Design the wheel that turns the outermost of three nested shafts in a robot's forearm.

- Driven by a hardened pinion of 24 teeth, module 2, 20° pressure angle, 18 mm wide, at 90 mm between centres. The reduction is 2.75.
- Shaft seat 47.01 mm, with a key 5 mm wide that stands 2 mm out of the shaft.
- In front, a shaft shoulder of 49.5 mm; behind, a snap ring 16 mm from the shoulder.
- Peak torque 44 Nm, in both directions, with frequent reversing; up to about 1,100 rpm.
- Play in the mesh about 0.2 mm; a 39:1 reducer follows.
- Packed in grease; three motors and two other gears must come off before it can be replaced.
- 100 a year.

With 24 teeth on the pinion and 90 mm between centres, module 2 gives 66 teeth and a tip diameter of 136 mm.

The wheel fills the 16 mm between shoulder and snap ring. At 44 Nm the tooth force is 44 / 0.066 = 670 N, and the root sees about 50 MPa. Strength is ample, but replacing the wheel means stripping the gearbox, so wear decides: 16MnCr5, hobbed and case-hardened. The flanks stay as hardened. The 39:1 reducer behind them divides their play, and grinding would buy nothing.

The bore is ground to 47 mm after hardening and goes onto the 47.01 mm seat warm. That keeps the wheel from rocking as the torque reverses, while the broached 5 mm keyway carries the drive. The body is a plain disc with no hub or pockets.

The part in CadQuery (millimetres):

```python
"""Outer gear."""

import math
import cadquery as cq

EDGE = 0.5  # lead-in chamfer
BACKLASH = 0.05
KEY_WIDTH = 5
KEYWAY_RISE = 2.3  # in the hub

WRIST_MODULE, WRIST_GEAR_FACE, WRIST_TEETH = 2, 16, 66
GEAR_SEAT = 47


def polar(radius, angle):
    return radius * math.cos(math.radians(angle)), radius * math.sin(math.radians(angle))


def tooth_gap(module, count, z0, z1):
    """A gap of an involute gear, 20 degrees, centred on X: each flank is two arcs."""
    pitch = module * count / 2
    base, root, tip = pitch * math.cos(math.radians(20)), pitch - 1.25 * module, pitch + 1.1 * module
    knee = pitch - 0.1 * module

    def involute(r):
        a = math.acos(base / r)
        return math.tan(a) - a

    def half(r):
        return math.degrees((math.pi / 2 + BACKLASH) * module / (2 * pitch) - involute(pitch) + involute(r))

    radii = (root, (root + knee) / 2, knee, (knee + tip) / 2, tip)
    right, left = [[polar(r, side * half(r)) for r in radii] for side in (-1, 1)]
    return (
        cq.Workplane("XY", origin=(0, 0, z0 - 1))
        .moveTo(*right[0])
        .threePointArc(right[1], right[2])
        .threePointArc(right[3], right[4])
        .lineTo(*left[4])
        .threePointArc(left[3], left[2])
        .threePointArc(left[1], left[0])
        .close()
        .extrude(z1 - z0 + 2)
    )


def tip_d(module, count):
    return module * (count + 2)


blank = (
    cq.Workplane("XY")
    .circle(tip_d(WRIST_MODULE, WRIST_TEETH) / 2)
    .circle(GEAR_SEAT / 2)
    .extrude(WRIST_GEAR_FACE)
    .edges("%CIRCLE")
    .chamfer(EDGE)
)

keyway = cq.Workplane("XY", origin=(0, 0, -1)).box(
    GEAR_SEAT / 2 + KEYWAY_RISE, KEY_WIDTH, WRIST_GEAR_FACE + 2, centered=(False, True, False)
)

# a tooth stands on X
gap = tooth_gap(WRIST_MODULE, WRIST_TEETH, 0, WRIST_GEAR_FACE).val()
gaps = (
    cq.Workplane("XY")
    .polarArray(0, 180 / WRIST_TEETH, 360, WRIST_TEETH)
    .eachpoint(lambda loc: gap.moved(loc))
)

result = blank.cut(keyway).cut(gaps)
```
